Needed: 720 a year of the piece that connects a crawler's wheel to its axle and keeps grit from the axle's seals.

All distances run inward from the axle's end face.

- Axle: hexagon 9.9 mm across flats, corners turned to 11.3 mm, 13 mm long.
- Wheel: a flat disc lying on the axle's end face, with a centring recess 44 mm across and 1.5 mm deep around it. The disc can be drilled to suit.
- Seal housing: does not turn. Its nose is 22 mm in diameter, from 14 to 21 mm; there it steps out to 30 mm.
- Torque: up to 7 N m, both ways.
- The wheel and this piece come off the axle together, by hand, once the wheel's centre screw is out.
- It works in sewage, sand and grease.

Torque enters through a broached hexagon, 10.02 mm across flats, over the full 13 mm. At 7 N m each flat carries 7 / (6 × 0.0027) = 430 N near its edge, 2.7 mm from its middle. A 1 mm chamfer at the mouth helps it find the axle.

The flange is 43.94 mm across, to centre in the wheel's 44 mm recess, and 7 mm thick, to give two M4 threads a good length in aluminium. At 17 mm from the centre each screw sees 7 / (2 × 0.017) = 206 N.

Against grit, a 7 mm skirt reaches back, 6 mm of it over the seal housing's nose. Its 22.6 mm bore leaves a 0.3 mm gap to pack with grease, and it stops 1 mm short of the step.

All of this is round except the hexagon and the threads, so the piece is turned from both sides in 6061-T6, then tapped, broached and anodised.

The model, in CadQuery:

```python
"""Drive flange."""

import math

import cadquery as cq

SIDES = (-1, 1)
LEAD_IN = 0.5
SLIDE = 0.02
WHEEL_SCREWS = [(0, s * 17) for s in SIDES]
FLANGE_D, FLANGE_T, FLANGE_HUB, FLANGE_L, WHEEL_HEX = 44, 7, 27, 13, 10
LABYRINTH_D, LABYRINTH_L, LABYRINTH_GAP = 22, 7, 0.3  # the drive flange's skirt turns round the seal housing's nose; the gap is packed with grease


def flange_blank():
    """z = 0 lies 13 mm in from the axle's end face, 1 mm off the seal housing's nose, and z points outward, to the wheel; the skirt reaches back over the nose."""
    skirt, rim = LABYRINTH_D / 2 + LABYRINTH_GAP, (FLANGE_D - 0.06) / 2
    bore, hub = (WHEEL_HEX - 0.2) / 2, FLANGE_HUB / 2
    back = FLANGE_L - FLANGE_T
    return (
        cq.Workplane("XZ")
        .polyline([
            (bore, 1),
            (bore + 1, 0),
            (skirt, 0),
            (skirt, -LABYRINTH_L + LEAD_IN),
            (skirt + LEAD_IN, -LABYRINTH_L),
            (hub - 0.3, -LABYRINTH_L),
            (hub, -LABYRINTH_L + 0.3),
            (hub, back),
            (rim - LEAD_IN, back),
            (rim, back + LEAD_IN),
            (rim, FLANGE_L - LEAD_IN),
            (rim - LEAD_IN, FLANGE_L),
            (bore, FLANGE_L),
        ])
        .close()
        .revolve(360, (0, 0), (0, 1))
    )


hexagon = cq.Workplane("XY").polygon(6, (WHEEL_HEX + SLIDE) / math.cos(math.pi / 6)).extrude(FLANGE_L)

flange = (
    flange_blank()
    .cut(hexagon)
    .faces(">Z")
    .workplane(origin=(0, 0, FLANGE_L))
    .pushPoints(WHEEL_SCREWS)
    .hole(4)  # M4
)

result = flange
```
